- 600 a year, for an arm cuff that opens with one hand: a hook on the arm strap catches a steel ring, and this part ties the ring to the cuff.
- Datum: the top edge of the cuff's outer wall, which is 2 thick. Along that edge runs a bar 4 high, with a slot 27 long and 3 high beneath it.
- A foam pad 8 thick lines the wall. Its rim leans in over the arm, to 15 in and 10 above the edge. This part comes up between wall and pad, and lies on the rim.
- The ring is of 3 mm wire, 26.5 wide inside. Its near side should lie about 30 in over the arm and 10 above the edge.
- The ring must stay put when unhooked, so that the hook finds it.
- Allow 60 N from a strap tightened by hand.
- It lies next to the sleeve of a work jacket; sweat and rain.

The ring has to be tied on for good, yet give a little as the arm moves. A sewn link of 25 mm webbing does both. It passes the 27 mm slot with 1 mm to spare on each side and fits the 26.5 mm ring.

One straight strip, 1 mm thick, goes round the cuff's bar at one end and round the ring at the other. Both its ends are laid back on its middle, one over the other, and stitched through together. So a single seam closes both loops, and no loose end is left to catch on a sleeve.

Where the ends overlap, three layers lie together. The link leans on the pad's rim, and from there they make it stiff enough to hold the ring's near side out over the arm when the hook is off. The ring can still tip in its loop, until its far side lies on the sleeve. The webbing is cut by laser, which seals it, and is threaded and sewn in place on the cuff.

CAD program (build123d, mm):

```python
"""Cuff tab.
Its way is set out from a point on the outer face of the cuff's wall (the shell), 21 under the top edge, with y in over the arm and z up.
The solid itself comes out with one end of the strip at the origin, flat along x."""

import math
from collections import namedtuple
from build123d import *

PLAY = 0.2  # the loop's room round the ring's wire
SHELL_T = 2
SHELL_UP = 21
SHELL_BAR = 4
CUFF_TAB_RISE = 23.5
CUFF_TAB_FLAT = 16
CUFF_RING_AT, CUFF_RING_SLOPE = (30, 0, 29), 14
RING_WIRE = 3
WEB = 30
NARROW = 25
WEB_T = 1
TIGHT, SNUG, EASY, BEND_SHARE = 1.5, 3, 150, 0.36  # least radius of a strap and of a doubled one, the largest, and the share of a run that one bend takes
NEUTRAL = ((1, 0.38), (3, 0.43), (math.inf, 0.5))  # the neutral fibre, by radius over thickness
ZONE_OVER, LOFT_STEP = 0.2, 10
LAYER = WEB_T + 0.1  # from one layer of a strap to the next
SEAM_DEEP = 0.25
LOCK_BAR = (4, 3.2)


def at(frame, x=0, y=0, z=0):
    return (frame * Pos(x, y, z)).position


def on(frame, points, radius=TIGHT):
    """Way points (x, z) or (x, z, radius) of a strap whose width lies along the frame's y."""
    spots = [at(frame, p[0], 0, p[1]) for p in points]
    faces = [(b - a).cross(frame.y_axis.direction).normalized() for a, b in zip(spots, spots[1:])]
    return [(spot, face, p[2] if len(p) > 2 else radius) for spot, face, p in zip(spots, [*faces, None], points)]


def carried(face, way, next_way):
    """A strap's face after it has turned from one way to the next. Webbing folds about a line across it, and never bends in its own plane."""
    turn = (next_way - way).normalized()
    return turn * (2 * face.dot(turn)) - face


class Route:
    """The way of a strap or pad: flat runs between way points, joined by round bends.
    Each row is a way point, the face of the run that starts there (None: it follows from the run before) and the bend's radius."""

    def __init__(self, *groups, width=WEB, least=TIGHT):
        rows = [row for group in groups for row in group]
        self.points, self.laps = [row[0] for row in rows], [row[1] for row in rows[:-1]]
        self.lay()
        laid = [k for k, face in enumerate(self.laps) if face is not None]
        for first, last in zip(laid, laid[1:]):
            if last > first + 1:
                self.settle(min(first + 2, last - 1), last)
        self.radii = [row[2] or max(self.widest(k, width), least) for k, row in enumerate(rows)]
        self.rows = list(zip(self.points, self.faces, self.radii))

    def lay(self):
        self.lengths = [(b - a).length for a, b in zip(self.points, self.points[1:])]
        self.ways, self.faces = [(b - a).normalized() for a, b in zip(self.points, self.points[1:])], []
        for k, (lap, way) in enumerate(zip(self.laps, self.ways)):
            self.faces.append(carried(self.faces[-1], self.ways[k - 1], way) if lap is None else (lap - way * lap.dot(way)).normalized())

    def settle(self, k, lap):
        """A way point gives a little sideways, until the strap comes to lie flat on the next lap."""
        start, aside = self.points[k], self.left(k - 1)

        def twist(shift):
            self.points[k] = start + aside * shift
            self.lay()
            return carried(self.faces[lap - 1], self.ways[lap - 1], self.ways[lap]).dot(self.left(lap))

        shift = 0
        while abs(miss := twist(shift)) > 1e-9:
            shift -= miss * 0.001 / (twist(shift + 0.001) - miss)

    def left(self, run):
        return self.faces[run].cross(self.ways[run])

    def fold(self, k):
        """The axis (pointing left) and the angle (positive away from the face) of the bend at a way point."""
        if k in (0, len(self.ways)):
            return self.left(max(k - 1, 0)), 0
        axis = self.faces[k - 1].cross(self.faces[k])
        if axis.length < 1e-6:
            return (self.left(k - 1) + self.left(k)).normalized(), 0
        sign = math.copysign(1, axis.dot(self.left(k)))
        return axis.normalized() * sign, sign * math.atan2(axis.length, self.faces[k - 1].dot(self.faces[k]))

    def slant(self, k, run):
        """The bend's axis as seen on a neighbouring run: along it and across it."""
        axis = self.fold(k)[0]
        return axis.dot(self.ways[run]), axis.dot(self.left(run))

    def widest(self, k, width):
        """The largest radius at a way point that leaves a flat on both its runs."""
        angle = abs(self.fold(k)[1])
        if not angle:
            return EASY
        reach = []
        for run in (k - 1, k):
            (a, b), (c, d) = self.slant(run, run), self.slant(run + 1, run)
            reach.append(BEND_SHARE * (self.lengths[run] - abs(a / b - c / d) * width / 2) * self.slant(k, run)[1])
        return min(EASY, int(min(reach) / math.tan(angle / 2)))

    def frame(self, run, along=0, lift=0):
        """A place on a run, with x along it and z out of its face."""
        return Location(Plane(self.points[run] + self.ways[run] * along + self.faces[run] * lift, self.ways[run], self.faces[run]))

    def lying(self, first, start, last, stop, lift):
        """Way points for a strap that lies on this route, from a place on one run to a place on another."""
        rows = [(self.frame(first, start, lift).position, self.faces[first], TIGHT)]
        step = 1 if last >= first else -1

        def in_line(spot, run, across):
            return spot - across * ((spot - rows[-1][0]).dot(self.left(run)) / across.dot(self.left(run)))

        for run in range(first + step, last + step, step):
            k, before, after = max(run, run - step), self.faces[run - step], self.faces[run]
            corner, (axis, angle) = self.points[k] + (before + after) * (lift / (1 + before.dot(after))), self.fold(k)
            rows.append((in_line(corner, run - step, axis), after, self.radii[k] + math.copysign(1, angle) * lift))
        return rows + [(in_line(self.frame(last, stop, lift).position, last, self.left(last)), None, TIGHT)]


Bend = namedtuple("Bend", "start axis angle radius k length")  # in the flat: where it starts, its axis, radians, inner radius, neutral fibre, allowance


class Strip:
    """A layer of one thickness along a route, built from its flat blank, whose underside starts at the origin along x.
    width: one for all, or one for each way point, each a number or (left, right) of the route; lift: from the route to the underside."""

    def __init__(self, route, width, thick=WEB_T, lift=-WEB_T / 2):
        self.route, self.width, self.thick, self.place = route, width, thick, route.frame(0, 0, lift)
        halves = [Vector(*w) if isinstance(w, tuple) else Vector(w / 2, w / 2) for w in (width if isinstance(width, list) else [width] * len(route.points))]
        here, way = Vector(0, 0), Vector(1, 0)
        self.lines, self.bends, self.runs = [(here, Vector(0, 1), 1, halves[0])], [], []  # lines across the blank; bends[i] lies between lines i and i + 1
        for k in range(1, len(route.points)):
            self.runs.append(Location(here, math.degrees(math.atan2(way.Y, way.X))))
            angle, (cos, sin) = route.fold(k)[1], route.slant(k, k - 1)
            tangent = route.radii[k] * math.tan(abs(angle) / 2)
            axis = way * cos + Vector(-way.Y, way.X) * sin
            ahead = Vector(axis.Y, -axis.X)
            here += way * (route.lengths[k - 1] - tangent / sin)
            self.lines.append((here, axis, sin, halves[k] + (halves[k - 1] - halves[k]) * (tangent / sin / route.lengths[k - 1])))
            self.bends.append(None)
            if k == len(route.ways):
                break
            next_cos, next_sin = route.slant(k, k)
            way = axis * next_cos + ahead * next_sin
            if angle:
                radius = route.radii[k] + (lift if angle > 0 else -lift - thick)
                fibre = next(share for most, share in NEUTRAL if radius <= most * thick + 1e-6)
                self.bends.append(Bend(here, axis, angle, radius, fibre, abs(angle) * (radius + fibre * thick)))
                here += ahead * self.bends[-1].length + axis * (tangent * (cos / sin + next_cos / next_sin))
                self.lines.append((here, axis, next_sin, halves[k] + (halves[k + 1] - halves[k]) * (tangent / next_sin / route.lengths[k])))
                here -= way * (tangent / next_sin)

    def edges(self, inset=0):
        """The left and right end of each line across the blank."""
        ends = [[c + axis * ((half.X - inset) / sin), c - axis * ((half.Y - inset) / sin)] for c, axis, sin, half in self.lines]
        for k, near in ((0, 1), (-1, -2)):
            ends[k] = [p + (q - p).normalized() * inset for p, q in zip(ends[k], ends[near])]
        return ends

    def outline(self, corner=0, inset=0):
        """The blank's outline, with rounded corners at its ends."""
        ends = self.edges(inset)
        with BuildSketch() as blank:
            Polygon(*[right for _, right in ends], *[left for left, _ in reversed(ends)], align=None)
            if corner:
                fillet([blank.vertices().sort_by_distance(p)[0] for p in (*ends[0], *ends[-1])], corner)
        return blank.sketch

    def fold(self, blank=None, seams=()):
        """The blank as worn. Each seam is a narrow face on it, whose thread draws the outer side in."""
        self.blank, self.seams = self.outline() if blank is None else blank, seams
        with BuildPart() as worn:
            add(self.zones(self.blank, 0, self.thick))
            for seam in seams:
                add(self.zones(seam, self.thick - SEAM_DEEP, 2 * self.thick), mode=Mode.SUBTRACT)
        return worn.part

    def zones(self, shape, bottom, top):
        """A shape on the blank, between two heights: its flats are extruded and its bends swept round their axes."""
        ends, place, zones = self.edges(-ZONE_OVER), Location(), []
        for (a, b), (c, d), bend in zip(ends, ends[1:], self.bends):
            patch = shape & Face(Wire.make_polygon([b, d, c, a]))
            faces = patch.faces() if patch else []
            if bend is None:
                zones += [place * Pos(0, 0, bottom) * Solid.extrude(face, (0, 0, top - bottom)) for face in faces]
                continue
            hinge = Axis(bend.start + Vector(0, 0, -bend.radius if bend.angle > 0 else bend.radius + self.thick), bend.axis)
            zones += [place * self.bent(face, bend, hinge, bottom, top) for face in faces]
            place *= Pos(hinge.position) * Location((0, 0, 0), bend.axis, math.degrees(bend.angle)) * Pos(-hinge.position - Vector(bend.axis.Y, -bend.axis.X) * bend.length)
        return zones

    def bent(self, face, bend, hinge, bottom, top):
        """One patch of the blank, laid round its bend."""
        corners = [Vector(v) - bend.start for v in face.vertices()]
        corners.sort(key=lambda p: p.cross(bend.axis).Z)
        first, last = (sorted(p.dot(bend.axis) for p in pair) for pair in (corners[:2], corners[-2:]))
        curved = bool(face.edges().filter_by(GeomType.CIRCLE))

        def sides(share):
            if not curved or share in (0, 1):
                return [a + (b - a) * share for a, b in zip(first, last)]
            middle, far = bend.start + Vector(bend.axis.Y, -bend.axis.X) * bend.length * share, bend.axis * self.blank.bounding_box().diagonal
            return sorted((Vector(v) - middle).dot(bend.axis) for v in (face & Edge.make_line(middle - far, middle + far)).vertices())

        def section(share):
            low, high = (bend.start + Vector(0, 0, bottom) + bend.axis * reach for reach in sides(share))
            up = Vector(0, 0, top - bottom)
            return Wire.make_polygon([low, high, high + up, low + up]).rotate(hinge, math.degrees(bend.angle) * share)

        if math.dist(first, last) < 1e-6 and not curved:
            return Solid.revolve(Face(section(0 if bend.angle > 0 else 1)), abs(math.degrees(bend.angle)), hinge)
        steps = max(3, math.ceil(abs(math.degrees(bend.angle)) / LOFT_STEP)) * (3 if curved else 1)
        return Solid.make_loft([section(k / steps) for k in range(steps + 1)])


HALF = WEB_T / 2


def hairpin(frame, standing, bar=LOCK_BAR, layers=1, radius=SNUG):
    """A strap that comes from -x on the frame's face, goes round a bar at the origin and lies back on itself."""
    half, top, back = bar[0] / 2 + HALF, bar[1] + 3 * HALF, HALF + layers * LAYER
    return on(frame, [(-standing, HALF, radius), (half, HALF), (half, top), (-half, top), (-half - bar[1] - 0.8, back), (-standing, back)])


def turned_over(rows):
    return [(point, None if face is None else -face, radius) for point, face, radius in rows]


CUFF_SECTION = Rot(0, 0, 90)
CUFF_RING = CUFF_SECTION * Pos(CUFF_RING_AT) * Rot(0, CUFF_RING_SLOPE, 0)
SHELL_OUT, SHELL_IN = HALF - LAYER, SHELL_T + HALF + LAYER  # the strap's two legs, outside and inside the cuff's bar


def cuff_tab():
    """A link from the shell's top bar to the ring. Both its ends lie on its middle, and are stitched through it."""
    arrival, *around, _ = hairpin(CUFF_RING, CUFF_TAB_FLAT, (RING_WIRE + PLAY, RING_WIRE + PLAY), 2, None)
    low = SHELL_UP - SHELL_BAR - HALF
    bar = on(CUFF_SECTION, [(SHELL_OUT, CUFF_TAB_RISE), (SHELL_OUT, low), (SHELL_IN, low), (SHELL_IN, CUFF_TAB_RISE)])
    middle = Route(bar[2:], [arrival, around[0]], width=NARROW)
    first, second = (turned_over(middle.lying(2, CUFF_TAB_FLAT - 7, 1, 4, layers * LAYER)) for layers in (1, 2))
    return Strip(Route(first, bar[:2], middle.rows, around, second[1:]), NARROW)


CUFF_TAB = cuff_tab()

result = CUFF_TAB.fold()
```
